At the drive end of a servo motor, one piece fills the shaft between the pulley and the front bearing. With the pulley's rear face as zero, the bearing's inner ring, 25 mm bore and 33.6 mm outside, begins at 14 mm. The shaft seat between is 25.002 to 25.011 mm, after a 1 mm lead-in. A bought axial-lip seal with a 30 mm press bore sits at 5 to 9.5 mm and turns with the shaft; a fixed hole of 31 mm surrounds this piece from 9.5 to 12.5 mm. The pulley's M8 centre screw clamps through this piece with about 16 kN. With the pulley off, it alone must keep the shaft from sliding back through the bearing under 500 N. Coolant reaches it. 5,000 a year.

Clamping, locking and carrying the seal all come down to a true, strong ring with square ends, so it is turned from C45 tube.

Its length is 14 mm, exactly the gap, so the screw's force passes straight from pulley to inner ring. After the 0.3 mm chamfers the end face is 165 mm², and 16 kN gives 97 MPa.

The outside is 30 mm for the seal and runs with 0.5 mm of clearance in the 31 mm hole. The steel is bare, so the 5 mm ahead of the seal may rust in coolant.

The bore is 24.97 mm H7, which gives 0.01 to 0.04 mm of press fit. At the loose end the pressure is 206,000 x 0.011 / 50 x (1 − 25² / 30²) = 14 MPa. Over 12.7 mm of contact, with a friction of 0.12, that holds about 1.7 kN, three times the 500 N.

The part in CadQuery (millimetres):

```python
"""Seal sleeve. Locks the front bearing, carries the seal and is the pulley's shoulder."""

import cadquery as cq

FRONT_BEARING, FRONT_BEARING_AT = (25, 52, 15, 33.6), 14  # locates the shaft
SEAT_FIT = 0.01  # k5 on the shaft, k6 on its end
SLEEVE_D, SLEEVE_GRIP, SLEEVE_CHAMFER = 30, 0.04, 0.3

result = (
    cq.Workplane("XY")
    .circle(SLEEVE_D / 2)
    .circle((FRONT_BEARING[0] + SEAT_FIT - SLEEVE_GRIP) / 2)
    .extrude(FRONT_BEARING_AT)
    .edges("%CIRCLE")
    .chamfer(SLEEVE_CHAMFER)
)
```
